- Connects a robot hand's palm to a flange that stays on the arm, and encloses the hand's circuit board.
- Datum: arm's tool face, z toward the palm.
- Flange: rim 80 mm diameter up to z = 5, boss 63.95 up to z = 15. Four radial M3 screws enter it at 15, 105, 195 and 285°, z = 11. A 3 mm pin stands 3.5 out of the rim, 35.5 from the axis at 180°.
- Palm: flat back at z = 34, four M3 screws on a 72 circle at 45°, reaching 5 in.
- Cable socket: M8 × 0.75, collar 11, at 0°, z = 26.
- Board 48 across, wires out to radius 28.
- Hand and load: 49 N, 100 from the tool face.
- 200 a year. The hand must come off without opening it.

This is a short sleeve from z = 5 to 34, turned from 6061 tube so that little metal is cut away. The bore of 64 slides over the boss and clears the wires by 4 mm. At 80 outside it is flush with the flange, and the 8 mm wall puts the palm's M3 threads in its middle, with 2.5 mm of metal on either side.

The four radial holes are countersunk from outside, so the hand comes off by four screws, once its cable is unplugged, while the palm stays closed. The board stays in place, but the flange no longer shuts the sleeve's end: cover that end while the hand is off. A hole of 3.03 in the end face takes the pin and fixes the angle. A flat, 1 mm deep, seats the socket's collar over its 8 mm hole.

Two shallow grooves run round the outside; the countersinks, 6.7 wide, fit between them. The load's 5 N m is small for this section.

The part in FreeCAD (millimetres):

```python
"""Hand adapter. A sleeve on the back of the palm, round the hand board, whose sockets face its open end."""

import math
import FreeCAD as App
import Part
from FreeCAD import Vector

PITCH = {2: 0.4, 2.5: 0.45, 3: 0.5, 4: 0.7, 5: 0.8, 6: 1, 8: 1.25, 10: 1.5, 12: 1.75, 16: 2}  # ISO 261 coarse
CLEAR = {2: 2.4, 2.5: 2.9, 3: 3.4, 4: 4.5, 5: 5.5, 6: 6.6, 8: 9, 10: 11, 12: 13}  # ISO 273
LEAD_IN = 0.4  # on every spigot, bore and shaft end
PIN_PLAY = 0.03  # in a reamed eye, slot or keyway
SUNK_HEAD = 2.24  # ISO 10642: head over thread diameter
KEY_D = 3
LID_THREAD = 6
ADAPTER_D, ADAPTER_H, ADAPTER_BORE, ADAPTER_PCD, ADAPTER_PLUG_Z = 80, 34, 64, 72, 26
ADAPTER_SEAM, ADAPTER_GROOVE, GROOVE_W = 5, 15, 2
HAND_KEY = (-35.5, 0)
ADAPTER_SCREWS, ADAPTER_SCREW_Z = range(15, 360, 90), 11  # degrees; they free the whole hand


def polar(r, angle):
    return r * math.cos(math.radians(angle)), r * math.sin(math.radians(angle))


def circle_of(pcd, count, start=0):
    return [polar(pcd / 2, start + 360 * k / count) for k in range(count)]


def turned(*steps):
    """A round piece, from the (diameter, z) corners of its half section."""
    points = [Vector(d / 2, 0, z) for d, z in steps]
    face = Part.Face(Part.makePolygon(points + points[:1]))
    return face.revolve(Vector(0, 0, 0), Vector(0, 0, 1), 360)


def hole(d, depth, point, direction):
    return Part.makeCylinder(d / 2, depth, point, direction)


def drill_depth(size, thread):
    return thread + 1.6 * PITCH[size]


def tapped(size, depth, point, direction):
    """A blind thread, with the tap drill's run-on."""
    return [
        hole(size, depth, point, direction),
        hole(size - PITCH[size], drill_depth(size, depth), point, direction),
    ]


def countersunk(size, depth, point, direction):
    """A screw hole with a 90 degree sink; both tools start 1 mm clear of the round face."""
    start = point - direction
    sink = SUNK_HEAD * size / 2 + 1
    return [
        hole(CLEAR[size], depth + 1, start, direction),
        Part.makeCone(sink, 0, sink, start, direction),
    ]


KEYWAY_W = KEY_D + PIN_PLAY
UP, DOWN = Vector(0, 0, 1), Vector(0, 0, -1)

flat, neck = Vector(ADAPTER_D / 2 - 1, 0, ADAPTER_PLUG_Z), ADAPTER_D - 2
part = turned(
    (ADAPTER_BORE + 2 * LEAD_IN, ADAPTER_SEAM),
    (neck, ADAPTER_SEAM),
    (neck, ADAPTER_SEAM + GROOVE_W),
    (ADAPTER_D, ADAPTER_SEAM + GROOVE_W),
    (ADAPTER_D, ADAPTER_GROOVE),
    (neck, ADAPTER_GROOVE),
    (neck, ADAPTER_GROOVE + GROOVE_W),
    (ADAPTER_D, ADAPTER_GROOVE + GROOVE_W),
    (ADAPTER_D, ADAPTER_H - 0.6),
    (ADAPTER_D - 2 * 0.6, ADAPTER_H),
    (ADAPTER_BORE + 2 * LEAD_IN, ADAPTER_H),
    (ADAPTER_BORE, ADAPTER_H - LEAD_IN),
    (ADAPTER_BORE, ADAPTER_SEAM + LEAD_IN),
)

cuts = []
for angle in ADAPTER_SCREWS:
    point = Vector(*polar(ADAPTER_D / 2, angle), ADAPTER_SCREW_Z)
    inward = Vector(*polar(-1, angle), 0)
    cuts += countersunk(3, (ADAPTER_D - ADAPTER_BORE) / 2 + 1, point, inward)
cuts.append(hole(KEYWAY_W, 5, Vector(*HAND_KEY, ADAPTER_SEAM), UP))
for x, y in circle_of(ADAPTER_PCD, 4, 45):
    cuts += tapped(3, LID_THREAD, Vector(x, y, ADAPTER_H), DOWN)
cuts.append(hole(12, 2, flat, Vector(1, 0, 0)))
cuts.append(hole(8, (ADAPTER_D - ADAPTER_BORE) / 2, flat, Vector(-1, 0, 0)))

for tool in cuts:
    part = part.cut(tool)

result = part
Part.show(result)
```
